This part guides a slotting punch and clamps the sheet while the punch cuts. Heights count from its lower end. It slides 22 mm in a 47.8 mm bore. A spring, 50 to 59 mm across, lifts it from below at 133 mm, and a disc-spring stack, 28.5 to 56 mm across, stands on its top at 140 mm and presses with up to 21 kN. The punch has a 31.7 mm body up to a shoulder at 125 mm, then a 28 mm stem, and moves down 13 mm from there. A 6 mm pin across the punch, 75 mm up at rest, reaches out into a keyway in the outer bore, so that punch and guide turn together. A stripper plate, 38 mm in diameter and 6 thick, is pressed into the lower end. 240 are needed yearly.

Both the outside and the bore slide at every hit, while the body takes shocks. Case-hardened 20MnCr5 gives a hard skin over a tough core. The part is turned, slotted, hardened, then honed and ground.

The outside is 47.77, for 0.03 play, and the bore is 31.73 for the same play on the punch. But the stripper goes in with 0.04 mm of interference, which swells the outside round it by up to 0.04 × 38 / 47.77 = 0.03 mm, all of its play. At 47.77 the guide could bind there, so its lowest 10 mm are ground to 47.7, which leaves 0.07 of play round the pressed stripper. At 125 mm the bore steps down to 29, so the punch's shoulder stops there and the spring stack can't pull it out. Up to a plain corner the hone couldn't finish the bore's last millimetres, where the punch's body sits at rest, so a groove 32.5 mm in diameter, from 121 to 125 mm, is turned there before hardening. A 62 mm flange from 133 to 140 mm takes the stack on top and the lifting spring below, with a 0.6 radius at its root.

The pin needs a slot through one wall. It runs from 58 to 79 mm, 6.04 wide: the 13 mm stroke and the pin's own width, with 1 mm spare at each end. With none at the bottom, the pin would meet the slot's end at full stroke, and the least error in height would let it take the press's blow. The close width keeps the stripper's opening in line with the punch.

The thinnest ring, round the 38 mm stripper seat, has 584 mm² at its chamfered end, so 21 kN gives only 36 N/mm².

The model, in build123d:

```python
"""Slot guide."""

from math import acos, sin, tan
from build123d import *

FINE_PLAY = 0.03
ROOT_R = 0.6  # shoulders of hardened pieces


class Tool:
    def __init__(self, die, guide, point, body, stem, thread, head):
        self.die, self.guide, self.point, self.body = die, guide, point, body
        self.stem, self.thread, self.head = stem, thread, head


TOOLS = {"A": Tool(25.4, 25.4, 12.7, 19.7, 16, 10, 31.5), "B": Tool(47.6, 47.8, 31.7, 31.7, 28, 16, 56),
         "C": Tool(88.9, 69.85, 50.8, 50.8, 40, 24, 80), "D": Tool(125.4, 109.5, 88.9, 88.9, 56, 24, 112)}
GUIDE_H = 140
GUIDE_FLANGE = 7
STRIPPER_D = 38
STRIPPER_T = 6
PUNCH_SHOULDER = 125
HONE_RELIEF = (0.8, 4)  # groove where the hone runs out: wider than the punch's body, long
SWELL_RELIEF = (0.1, 10)  # the pressed stripper swells the lower end: smaller than the outer bore, long
ADD = Mode.ADD
CUT = Mode.SUBTRACT


def both(half):
    return (-half, half)


def oblong(us, vs, r=0):
    return [(us[0], vs[0], r), (us[1], vs[0], r), (us[1], vs[1], r), (us[0], vs[1], r)]


def outline(points):
    """The face inside the corners (u, v) or (u, v, radius)."""
    corners, runs = [Vector(p[0], p[1]) for p in points], []
    for k, corner in enumerate(corners):
        r = points[k][2] if len(points[k]) > 2 else 0
        if not r:
            runs.append([corner])
            continue
        back, on = (corners[k - 1] - corner).normalized(), (corners[(k + 1) % len(corners)] - corner).normalized()
        half = acos(back.dot(on)) / 2
        runs.append([corner + back * (r / tan(half)), corner + (back + on).normalized() * (r / sin(half) - r), corner + on * (r / tan(half))])
    edges = []
    for run, following in zip(runs, runs[1:] + runs[:1]):
        if len(run) == 3:
            edges.append(Edge.make_three_point_arc(*run))
        if (following[0] - run[-1]).length > 1e-6:
            edges.append(Edge.make_line(run[-1], following[0]))
    return Face(Wire(edges))


def extent(axis, span):
    low, high = sorted(span)
    return {"x": Plane.YZ.offset(low), "y": Plane.XZ.offset(-high), "z": Plane.XY.offset(low)}[axis], high - low


def prism(axis, span, shape, mode=ADD, spots=((0, 0),)):
    """Extrudes a face, or the outline through a list of corners, at each spot."""
    plane, amount = extent(axis, span)
    with BuildSketch(plane) as section:
        with Locations(*spots):
            add(outline(shape) if isinstance(shape, list) else shape)
    extrude(section.sketch, amount, dir=plane.z_dir, mode=mode)


def boss(axis, span, d, spots=((0, 0),), mode=ADD):
    plane, amount = extent(axis, span)
    with BuildSketch(plane) as section:
        with Locations(*spots):
            Circle(d / 2)
    extrude(section.sketch, amount, dir=plane.z_dir, mode=mode)


def bore(axis, span, d, spots=((0, 0),)):
    boss(axis, span, d, spots, CUT)


def turned(profile, mode=ADD):
    """Revolves corners (radius, z) about z."""
    with BuildSketch(Plane.XZ) as section:
        add(outline(profile))
    revolve(section.sketch, Axis.Z, mode=mode)


def stepped(start, steps, hole=0, lead=0.5):
    """A shaft or sleeve along z from start, by steps (diameter, up to z, radius in the shoulder there if any), with a lead-in at each end."""
    profile, z, root = [], start, []
    for (d, to, *radius), (following, *_) in zip(steps, [*steps[1:], [0]]):
        profile += [(d / 2, z, *root), (d / 2, to, *radius * (following > d))]
        z, root = to, radius * (following < d)
    inside = [(hole / 2, z), (hole / 2, start)]
    if lead:
        (r0, z0), (r1, z1) = profile[0], profile[-1]
        profile = [(r0 - lead, z0), (r0, z0 + lead), *profile[1:-1], (r1, z1 - lead), (r1 - lead, z1)]
    if lead and hole:
        inside = [(hole / 2 + lead, z), (hole / 2, z - lead), (hole / 2, start + lead), (hole / 2 + lead, start)]
    turned(profile + inside)


KEY_Z = 75
PUNCH_KEYWAY = (6.04, 4.6)
GUIDE_SLOT = oblong(both(PUNCH_KEYWAY[0] / 2), (KEY_Z - 17, KEY_Z + 4), PUNCH_KEYWAY[0] / 2)  # for the punch's key, with 1 spare at each end of its stroke


def bush_d(size):
    return round(TOOLS[size].guide + 14)


size = "B"
slot = True

tool = TOOLS[size]
with BuildPart() as body:
    stepped(0, [(tool.guide - FINE_PLAY, GUIDE_H - GUIDE_FLANGE, ROOT_R), (bush_d(size), GUIDE_H)], tool.stem + 1)
    bore("z", (0, PUNCH_SHOULDER), tool.body + FINE_PLAY)
    bore("z", (PUNCH_SHOULDER - HONE_RELIEF[1], PUNCH_SHOULDER), tool.body + HONE_RELIEF[0])
    if slot:
        bore("z", (0, STRIPPER_T), STRIPPER_D)
        turned(oblong(((tool.guide - SWELL_RELIEF[0]) / 2, tool.guide), (0, SWELL_RELIEF[1])), CUT)
        prism("y", (0, tool.guide), GUIDE_SLOT, CUT)

result = body.part
```
